In the piston of the saw's feed cylinder sits a ball valve that lets oil pass downward, so that the bow can be lifted freely. Your part closes the valve's chamber from below, carries the spring and limits the ball's lift.

All heights count upward from the piston's underside. An M8 thread runs from 0 to 13 mm, followed by a 6.8 mm bore up to the seat. The ball is 6 mm in diameter; when shut, its lowest point is at 16.9 mm. It may lift by 2 mm. The spring is 5.5 mm outside and 4.7 mm inside, and works between heights of 10 and 18 mm.

The oil that passes the ball must get out past your part. With the bow down, the cylinder's foot is 12 mm below the piston.

It runs in clean mineral oil, carries only the light spring, and must never work loose, since it sits out of reach inside the cylinder. 400 a year.

One small turned screw can do all three jobs. The load is only that of a light spring, so free-cutting brass is strong enough and quick to turn and mill.

The head, 12 mm in diameter and 3 mm high, is tightened against the piston's underside. That fixes every height without adjustment, and with thread lock it keeps the screw from working loose. It takes 3 of the 12 mm above the cylinder's foot.

The end of the M8 thread is at 10 mm and forms the spring's seat. From there a 4 mm stem guides the spring from inside and ends at 14.9 mm, which stops the ball after 2 mm.

A full round screw would plug the hole. Two flats, 5 mm apart, therefore run along head and thread, and open a gap of up to 0.9 mm on each side of it, since the crests of the piston's thread leave a hole of only 6.8 mm. They also give a spanner its grip. Under the head, a 6.2 mm neck gives the thread its run-out.

The part in CadQuery (millimetres):

```python
"""Check screw. Its head is tightened against the piston, with thread lock. Its stem guides the spring and limits the ball's lift; the oil passes along its flats. z = 0 is the end of the M8 thread, 10 mm above the piston's underside."""

import cadquery as cq

CHECK_SCREW_L, CHECK_HEAD = 10, (12, 3)

# A shaft along z; both ends have a lead-in.
start, end, lead = -CHECK_SCREW_L - CHECK_HEAD[1], 4.9, 0.5
profile = [
    (0, start),
    (CHECK_HEAD[0] / 2 - lead, start),
    (CHECK_HEAD[0] / 2, start + lead),
    (CHECK_HEAD[0] / 2, -CHECK_SCREW_L),
    (6.2 / 2, -CHECK_SCREW_L),
    (6.2 / 2, 2 - CHECK_SCREW_L),
    (8 / 2, 2 - CHECK_SCREW_L),
    (8 / 2, 0),
    (4 / 2, 0),
    (4 / 2, end - lead),
    (4 / 2 - lead, end),
    (0, end),
]

screw = (
    cq.Workplane("XZ")
    .polyline(profile)
    .close()
    .revolve(360, (0, 0, 0), (0, 1, 0))
    .intersect(cq.Workplane("XY").box(14, 5, 20).translate((0, 0, -5)))
)

result = screw
```
